Rubble, beams and ramp rails reach over the tracks of a working machine and scrape the rear of its body. This part takes the scrapes on each side.

Measured from the lower rear corner of the body's side skirt, a flat steel plate 10 mm thick, 58 mm high and 895 mm long:
- Cover at least the rear 450 mm of the skirt, and its lower edge.
- Door latches above stand 2 mm further out than the skirt's face; the part must stand out further than they do.
- The track's outer edge lies 15 mm outside the skirt's face. Stay inside it.
- The track's top runs 46 mm below the skirt's lower edge.
- Rain, mud, and knocks from below.
- 120 a year.

This is a sacrificial bar, so plain S235 plate will do, cut by laser, bevelled and welded on. I make it 475 mm long, 50 high and 10 thick. Ten millimetres puts its face 8 mm outside the latches and still 5 mm inside the track's edge.

It sits 10 mm lower than the skirt, so a knock from below meets the strip first, and 36 mm remain above the track. Its upper edge then ends 18 mm under the skirt's top, which leaves a ledge for a fillet weld there. The overhang gives a second corner for a weld behind the lower edge. The corners have a radius of 4 mm, but that rounds them only as seen from the side. With that alone, both ends would stand out from the skirt as square steps of 10 mm, and a beam that slides along the body would catch on them. So each end has a bevel of 8 mm at 45 degrees on its outer edge, and the long outer edges are broken by 1 mm so that they don't cut. A weld across each end slopes off the 2 mm that stay square there; at the rear, where the skirt ends too, it lies on the end of the bumper, which is flush with the skirt's face. Both ends are alike, and so are both long edges, so one piece serves both sides: on the right it is turned over, so that its bevels face outward there too.

CAD program (CadQuery, mm):

```python
"""Rubbing strip, as it lies on the left side; on the right it is turned over. X runs to the machine's rear, Y up and Z outward from the skirt, whose lower rear corner is at X = 905, Y = 475."""

import cadquery as cq

SKIRT_T = 10
BODY_REAR = 905
RUB_Y = 430
RUB_Z = (465, 515)
END_BEVEL, EDGE_BREAK = 8, 1  # both on the outer face

foot = SKIRT_T - END_BEVEL  # what stays square at each end, next to the skirt

# the sloped ends of this outline bevel the strip's ends
bevels = (
    cq.Workplane("XZ")
    .polyline([
        (RUB_Y - foot, 0),
        (BODY_REAR + foot, 0),
        (BODY_REAR - END_BEVEL, SKIRT_T),
        (RUB_Y + END_BEVEL, SKIRT_T),
    ])
    .close()
    .extrude(-2 * RUB_Z[1])
)

strip = (
    cq.Workplane("XY", origin=(RUB_Y, RUB_Z[0], 0))
    .box(BODY_REAR - RUB_Y, RUB_Z[1] - RUB_Z[0], SKIRT_T, centered=False)
    .edges("|Z")
    .fillet(4)
    .faces(">Z")
    .edges()
    .chamfer(EDGE_BREAK)
    .intersect(bevels)
)

result = strip
```
